The pilot of a racing quadcopter steers by a small live camera in the nose, and this part holds it. Origin: craft's middle, on the floor the part stands on; y aft, z up.

- Camera: 25 mm square case, about 13 g. Each side has two M2 threads, 4.2 mm deep: the pivot, and another 5.4 mm straight behind it when the camera is level.
- Pivot axis along x, at y = -38.2, z = 16.2.
- Tilt from level to 35 degrees up, set by hand tools and held by friction, with a stop at each end. M2 x 5 screws and 0.5 mm wave washers are given.
- Floor: from y = -43 to -23, 33 mm wide between walls. M3 screws come up through it at (±6.5, -28.2).
- A crash puts 13 N sideways on the pivot.
- Make 300 a year, without press tools.

Two ears and a foot make a U, which is one laser-cut blank with two bends and needs no press tool. I choose 5052-H32 aluminium because it bends round a 1 mm radius without cracking.

One millimetre is enough. The camera ties the ears together, so each takes half the crash load: 6.5 N x 16.2 mm over a 17.6 mm wide root gives about 36 MPa, far below yield. It also leaves each M2 screw 5 - 1 - 0.5 = 3.5 mm of thread in the camera.

The ears stand 25 mm apart, the width of the case, so the screws clamp them onto it. Each has a 2.2 mm pivot hole and a curved slot of 5.4 mm radius that sweeps 35 degrees. The rear screw runs in the slot, adds friction and stops at its ends.

Two 4.25 mm holes in the foot, +0.08/-0, take self-clinching M3 nuts, since 1 mm sheet is too thin to tap. The nut's shank can measure 4.22 mm, so a plain 4.2 mm hole would be 0.02 mm too small to let it in.

CAD program (CadQuery, mm):

```python
"""Camera bracket."""

import math

import cadquery as cq

BAY_FLOOR = 2.5
TILT = 35
PIVOT_Y, PIVOT_Z = -38.2, 18.7
CASE = 25
LOCK_AT = 5.4
BRACKET_T, BRACKET_BEND_R, BRACKET_FRONT, BRACKET_REAR = 1, 1, -41, -23.4
EAR_STRAIGHT, EAR_R, EAR_REAR, M2_CLEAR = 5.5, 4, -28.8, 2.2
BRACKET_SCREWS = [(6.5, -28.2), (-6.5, -28.2)]
CLINCH_HOLE_D = 4.25  # +0.08/-0, for self-clinching nuts M3


def flipped(half):
    return [(-x, z) for x, z in reversed(half)]


def ear():
    """A side of the bracket (y, z), with the pivot hole and the slot of the lock screw."""
    pivot = PIVOT_Z - BAY_FLOOR

    def swing(radius, angle):
        a = math.radians(angle)
        return PIVOT_Y + radius * math.cos(a), pivot + radius * math.sin(a)

    side = (
        cq.Workplane("YZ", origin=(-CASE, 0, 0))
        .polyline([(BRACKET_FRONT, 0), (BRACKET_REAR, 0), (BRACKET_REAR, EAR_STRAIGHT), (EAR_REAR, pivot + EAR_R),
                   (PIVOT_Y - EAR_R - 0.5, pivot + EAR_R), (BRACKET_FRONT, EAR_STRAIGHT)])
        .close()
        .extrude(2 * CASE)
        .edges("|X").edges(">>Z[1]").fillet(3)
        .edges("|X").edges(">Z").fillet(EAR_R)
    )
    hole = (
        cq.Workplane("YZ", origin=(-CASE, 0, 0))
        .center(PIVOT_Y, pivot)
        .circle(M2_CLEAR / 2)
        .extrude(2 * CASE)
    )
    inner, outer = LOCK_AT - M2_CLEAR / 2, LOCK_AT + M2_CLEAR / 2
    slot = (
        cq.Workplane("YZ", origin=(-CASE, 0, 0))
        .moveTo(*swing(outer, 0))
        .threePointArc(swing(outer, -TILT / 2), swing(outer, -TILT))
        .tangentArcPoint(swing(inner, -TILT), relative=False)
        .threePointArc(swing(inner, -TILT / 2), swing(inner, 0))
        .tangentArcPoint(swing(outer, 0), relative=False)
        .close()
        .extrude(2 * CASE)
    )
    return side.cut(hole).cut(slot)


inside, outside, r = CASE / 2, CASE / 2 + BRACKET_T, BRACKET_BEND_R
half = [(inside, BRACKET_T), (inside, CASE), (outside, CASE), (outside, 0)]
screw_holes = cq.Workplane("XY").pushPoints(BRACKET_SCREWS).circle(CLINCH_HOLE_D / 2).extrude(CASE, both=True)
bracket = (
    cq.Workplane("XZ")
    .polyline(half + flipped(half))
    .close()
    .extrude(-BRACKET_FRONT + 2 * EAR_R)
    .edges("|Y").edges(">>Z[1]").fillet(r)
    .edges("|Y").edges("<Z").fillet(r + BRACKET_T)
    .intersect(ear())
    .cut(screw_holes)
)

result = bracket
```
